This bracket carries a drill press table on the column and houses its lift. Millimetres from the column's axis and the bracket's underside.

- Column: 59.5 across. The bracket slides, swings and is clamped by an M8 hand screw, 45 behind the axis, 43 up.
- Table: tilts on an M12 bolt 35 up, against a face 50 in front. A scale of 30 inside radius lies round that axis, on two 2.5 pins, 54° to each side of its top and 5 behind the face.
- Rack: 15 × 8.5, upright on the right, its back at 29.85. It swings along.
- Lift gear: 33.1 across, hub 15.4 wide, on a 10 axle pointing forward, 51.9 right, 24.5 up.
- Worm: 22 across, axis pointing right, 49 up. Its shoulder is 63 out; a 14 shaft leads to the crank at 86.
- Load: 1,200 N down, 154.75 in front. The lift carries 1,250 N if the clamp is slack.
- Chips; 5,000 a year.

Bearings, gear room and clamp all sit close round the column, which suits one iron casting. A single sand core forms the column bore, the rack's channel and the rooms for gear and worm; only fits, faces, holes and the slit are machined.

The sleeve is 70 mm long. With 0.05 mm of play it can tip 0.05 × 100 / 70 = 0.07 mm in 100 mm until it is clamped. Its wall is 6.2 mm, and a 3 mm slit lets the M8 screw close it on the column. The bore is finished before slitting, while the ring is still stiff.

The load drives the worm outward, so a shoulder 63 mm from the axis takes the 1,250 N. Beyond it the shaft runs in 23 mm of iron. The gear's axle is pressed into cheeks on both sides, so it isn't bent like a cantilever. A slot 15.6 mm wide takes the rack round with the bracket.

The table's face is 60 mm across, with 20 mm of M12 thread behind it.

CAD program (build123d, mm):

```python
"""Table bracket."""

import math
from build123d import *

PLAY = 0.05  # running fit, added to the column's bore
LEAST_DRAFT = 0.6
SAND_DRAFT = 1.2
CAST_R = 3
CAST_STOCK = 2.5
CLEAR = {2.9: 3.2, 4: 4.5, 5: 5.5, 6: 6.6, 8: 9, 10: 10.5, 12: 12.5}
MODULE = 1.5
COLUMN_D = 59.5
COLUMN_CORE_D = 55.5  # the column's bore as cast
BRACKET_D, BRACKET_H, BRACKET_SLIT = 72, 70, 3
LUG_X, LUG_Z, LUG_D, LUG_Y = 45, 43, 26, 18
TILT_Z, TILT_FACE, TILT_BOSS_D, TILT_BOSS_L, TILT_NECK_D = 35, -50, 60, 10, 52  # the scale on the boss lies below the table's face
RACK_W = 15
RACK_T = 8.5
RACK_BACK = COLUMN_D / 2 + 0.1
WORM_D = 19
WORM_Z = 49
LIFT_TEETH = 20
LIFT_HELIX = 4.5
LIFT_PITCH = math.pi * MODULE / math.cos(math.radians(LIFT_HELIX))
LIFT_R = LIFT_TEETH * LIFT_PITCH / (2 * math.pi)
LIFT_Y, LIFT_Z = -(RACK_BACK + RACK_T - MODULE + LIFT_R), WORM_Z - WORM_D / 2 - LIFT_R
GEARCASE_W, GEARCASE_Y, GEARCASE_ROOT, RACK_COVER_Y, WORM_BOSS_D, WORM_BOSS_Y = 32, -75, 35, -45, 30, -86
GEAR_POCKET_W, GEAR_CHEEK_GAP, WORM_ROOM_D, WORM_SEAT_D = 19, RACK_W + 0.6, 24.5, 23
WORM_SHOULDER = -63
WORM_SHAFT_D = 14
AXLE_D = 10
LIFT_HUB_D = 20
LOCK_D = 8
SCALE_PIN_ANGLE = 54
SCALE_PIN_D = 2.5
SCALE_PIN_DEPTH = 7
CUT = Mode.SUBTRACT
SIDES = INSIDE, OUTSIDE = (-1, 1)
UP = (0, 0, 1)
DOWN = (0, 0, -1)
REAR = (1, 0, 0)
FAR = (0, 1, 0)


def tan(angle):
    return math.tan(math.radians(angle))


def about(middle, size):
    return middle - size / 2, middle + size / 2


def facing(origin, way, x_dir=None):
    """A place whose z points that way."""
    return Location(Plane(origin, x_dir=x_dir or (REAR if abs(way[0]) < 1e-9 else UP), z_dir=way))


def outline(points, plane=Plane.XY):
    """A closed outline; a third number rounds that corner."""
    with BuildSketch(plane) as sketch:
        Polygon(*[p[:2] for p in points], align=None)
        for u, v, r in (p for p in points if len(p) == 3):
            fillet(sketch.vertices().sort_by_distance((u, v, 0))[0], r)
    return sketch.sketch


def rounded(us, vs, r, plane=Plane.XY):
    with BuildSketch(plane) as sketch:
        with Locations((sum(us) / 2, sum(vs) / 2)):
            RectangleRounded(us[1] - us[0], vs[1] - vs[0], r)
    return sketch.sketch


def slot(a, b, width, plane=Plane.XY):
    with BuildSketch(plane) as sketch:
        SlotCenterPoint(((a[0] + b[0]) / 2, (a[1] + b[1]) / 2), b, width)
    return sketch.sketch


def turned(points, mode=Mode.ADD):
    """Revolves (radius, z) about z."""
    revolve(outline(points, Plane.XZ), Axis.Z, mode=mode)


def barrel(d, start, end, mode=Mode.ADD):
    way = Vector(end) - Vector(start)
    with Locations(Plane(start, z_dir=way)):
        Cylinder(d / 2, way.length, align=(Align.CENTER, Align.CENTER, Align.MIN), mode=mode)


def post(d, zs, at=(0, 0), mode=Mode.ADD):
    barrel(d, (*at, zs[0]), (*at, zs[1]), mode)


def block(xs, ys, zs, mode=Mode.ADD):
    with Locations((sum(xs) / 2, sum(ys) / 2, sum(zs) / 2)):
        Box(*(abs(b - a) for a, b in (xs, ys, zs)), mode=mode)


def drafted(sketch, height, angle, r=0, mode=Mode.ADD):
    """A boss or pocket that narrows away from its sketch, with its far edge rounded."""
    way = sketch.face().normal_at() * math.copysign(1, height)
    neutral = Plane(sketch.face().center(), z_dir=way)
    with BuildPart(mode=Mode.PRIVATE) as form:
        extrude(sketch, height)
        draft(form.faces().filter_by(neutral, reverse=True), neutral, angle)
        if r:
            fillet(form.faces().sort_by(Axis(neutral.origin, way))[-1].edges(), r)
    add(form.part, mode=mode)


def parted(sketch, half, r=0, mode=Mode.ADD, angle=SAND_DRAFT):
    """A form that is drawn from its mould to both sides of its sketch."""
    with BuildPart(mode=Mode.PRIVATE) as form:
        for side in SIDES:
            drafted(sketch, side * half, angle, r)
    add(form.part, mode=mode)


def cast_ends(builder, zs, r):
    """Trims a form to two faces that fall away from the parting on y = 0, and rounds their edges."""
    reach, fall = 500, 50 * tan(SAND_DRAFT)
    extrude(outline([(-50, zs[0] + fall), (50, zs[0] - fall), (50, zs[1] + fall), (-50, zs[1] - fall)], Plane.YZ), reach, both=True, mode=Mode.INTERSECT)
    blend(builder, r)
    split(bisect_by=Plane.XZ)
    mirror(about=Plane.XZ)


def sunk(points, mouth, way):
    """Cuts a round form (radius, depth) from a mouth."""
    with BuildPart(mode=Mode.PRIVATE) as hole:
        turned(points)
    add(facing(mouth, way) * hole.part, mode=CUT)


def disc(d, at=(0, 0), plane=Plane.XY):
    with BuildSketch(plane) as sketch:
        with Locations(at):
            Circle(d / 2)
    return sketch.sketch


def in_order(edges):
    return ShapeList(sorted(edges, key=lambda edge: [round(v, 3) for v in edge @ 0.5]))


def corners(builder, kind):
    """The sharp edges of one kind: OUTSIDE or INSIDE corners."""
    found, faces = [], {}
    for face in builder.faces():
        for edge in face.edges():
            faces.setdefault(edge, []).append(face)
    for edge, pair in faces.items():
        first, second = (face.normal_at(edge @ 0.5) for face in (pair[0], pair[-1]))
        if kind * first.cross(second).dot(edge % 0.5) > 0.25:
            found.append(edge)
    return in_order(found)


def blend(builder, r=CAST_R):
    """Rounds the corner where the last feature meets the rest."""
    fillet(in_order(builder.edges(Select.NEW)), r)


def drilled(d, mouth, way, depth):
    """A blind hole that ends in the drill's point."""
    sunk([(0, 0), (d / 2, 0), (d / 2, depth), (0, depth + d / 2 * tan(31))], mouth, way)


def bracket_outside():
    """As cast, parted through the column and the tilt axis."""
    r = BRACKET_D / 2
    with BuildPart() as bracket:
        post(BRACKET_D, (-5, BRACKET_H + 5))
        cast_ends(bracket, (0, BRACKET_H), 2)
        barrel(TILT_NECK_D, (0, 0, TILT_Z), (TILT_FACE + 1, 0, TILT_Z))
        blend(bracket)
        parted(slot((10, LUG_Z), (LUG_X, LUG_Z), LUG_D, Plane.XZ), LUG_Y, 2)
        blend(bracket)
        with BuildPart():
            back, rim, neck = TILT_FACE + TILT_BOSS_L, TILT_Z + TILT_BOSS_D / 2, TILT_Z + TILT_NECK_D / 2
            revolve(outline([(2 * TILT_FACE, TILT_Z), (2 * TILT_FACE, rim), (back, rim), (back + 0.5, neck, CAST_R + 1), (back + 10, neck - 1), (back + 10, TILT_Z)], Plane.XZ), Axis((0, 0, TILT_Z), REAR))
            parted(rounded((TILT_FACE - CAST_STOCK, 0), (0, BRACKET_H), 2, Plane.XZ), r, mode=Mode.INTERSECT)
        with BuildPart():
            half, boss, end = GEARCASE_ROOT / 2, WORM_BOSS_D / 2, WORM_BOSS_Y - CAST_STOCK
            proud = GEARCASE_Y - end
            drafted(outline([(-half, 2, 4), (half, 2, 4), (half, WORM_Z + half, half - 0.5), (-half, WORM_Z + half, half - 0.5)], Plane.XZ), -end, SAND_DRAFT)
            sunk([(boss - proud * tan(SAND_DRAFT), 0), (boss, proud, CAST_R), (BRACKET_H, proud), (BRACKET_H, 0)], (0, end, WORM_Z), FAR)
            drafted(rounded(about(0, GEARCASE_ROOT), (WORM_Z / 2, BRACKET_H), 4, Plane.XZ), -RACK_COVER_Y, SAND_DRAFT, 2)
        fillet(corners(bracket, INSIDE).filter_by_position(Axis.X, -GEARCASE_W, GEARCASE_W).filter_by_position(Axis.Y, -r - 1, 0), CAST_R)
    return bracket.part


def bracket_core(prints=0):
    """Column bore, rack channel, and the rooms of gear and worm; the two cheeks of the gear carry stock for milling."""
    wall, shoulder, cheek = LIFT_Y - LIFT_R - MODULE - 1.5, WORM_SHOULDER + 2, LIFT_HUB_D / 2
    channel, low, high = -RACK_BACK - RACK_T - 1.5, -prints, BRACKET_H + prints
    with BuildPart() as core:
        extrude(outline([(0, low), (wall, low), (wall, LIFT_Z + cheek + 3, 4), (shoulder, LIFT_Z + cheek + 7, 4), (shoulder, WORM_Z), (channel, WORM_Z), (channel, high), (0, high)], Plane.YZ),
                GEAR_POCKET_W / 2, both=True)
        fillet(core.edges().filter_by(Axis.Z).filter_by_position(Axis.Y, wall - 1, -1), 2)
        for side in SIDES:
            extrude(rounded((LIFT_Y - cheek, 5), (low - 5, LIFT_Z + cheek), CAST_R, Plane.YZ.offset(side * (GEAR_CHEEK_GAP / 2 - 1.5))), side * GEAR_POCKET_W, mode=CUT)
            fillet(core.edges(Select.NEW).filter_by_position(Axis.X, *about(side * GEAR_POCKET_W / 2, 0.1)), CAST_R)
        drafted(disc(WORM_ROOM_D + 1.2, (0, WORM_Z), Plane.XZ), -shoulder, LEAST_DRAFT, 2)
        post(COLUMN_CORE_D, (low, high))
    return core.part


GEAR_CHEEK_TOP = LIFT_Z + LIFT_HUB_D / 2 + CAST_R


def scale_pin_place(side):
    """On the tilt boss, with z along the pin."""
    return Pos(TILT_FACE + TILT_BOSS_L / 2, 0, TILT_Z) * Rot(side * SCALE_PIN_ANGLE, 0, 0) * Pos(0, 0, TILT_BOSS_D / 2)


with BuildPart() as bracket:
    add(bracket_outside())
    add(bracket_core(), mode=CUT)
    block((2 * TILT_FACE, TILT_FACE), about(0, BRACKET_D), (0, BRACKET_H), CUT)
    block(about(0, BRACKET_D), (2 * WORM_BOSS_Y, WORM_BOSS_Y), (0, BRACKET_H), CUT)
    post(COLUMN_D + PLAY, (0, BRACKET_H), mode=CUT)
    block((0, LUG_X + LUG_D), about(0, BRACKET_SLIT), (0, BRACKET_H), CUT)
    barrel(CLEAR[LOCK_D], (LUG_X, 0, LUG_Z), (LUG_X, LUG_Y, LUG_Z), CUT)
    barrel(LOCK_D, (LUG_X, 0, LUG_Z), (LUG_X, -LUG_Y, LUG_Z), CUT)
    extrude(slot((0, 0), (0, LIFT_Y - LIFT_HUB_D / 2), GEAR_CHEEK_GAP), GEAR_CHEEK_TOP, mode=CUT)
    barrel(WORM_SEAT_D, (0, 0, WORM_Z), (0, WORM_SHOULDER, WORM_Z), CUT)
    barrel(WORM_SHAFT_D, (0, 0, WORM_Z), (0, WORM_BOSS_Y, WORM_Z), CUT)
    barrel(AXLE_D, (-GEARCASE_W, LIFT_Y, LIFT_Z), (GEARCASE_W, LIFT_Y, LIFT_Z), CUT)
    barrel(12, (0, 0, TILT_Z), (TILT_FACE, 0, TILT_Z), CUT)
    with Locations(*[scale_pin_place(side) for side in SIDES]):
        drilled(SCALE_PIN_D, (0, 0, 0), DOWN, SCALE_PIN_DEPTH)

result = bracket.part
```
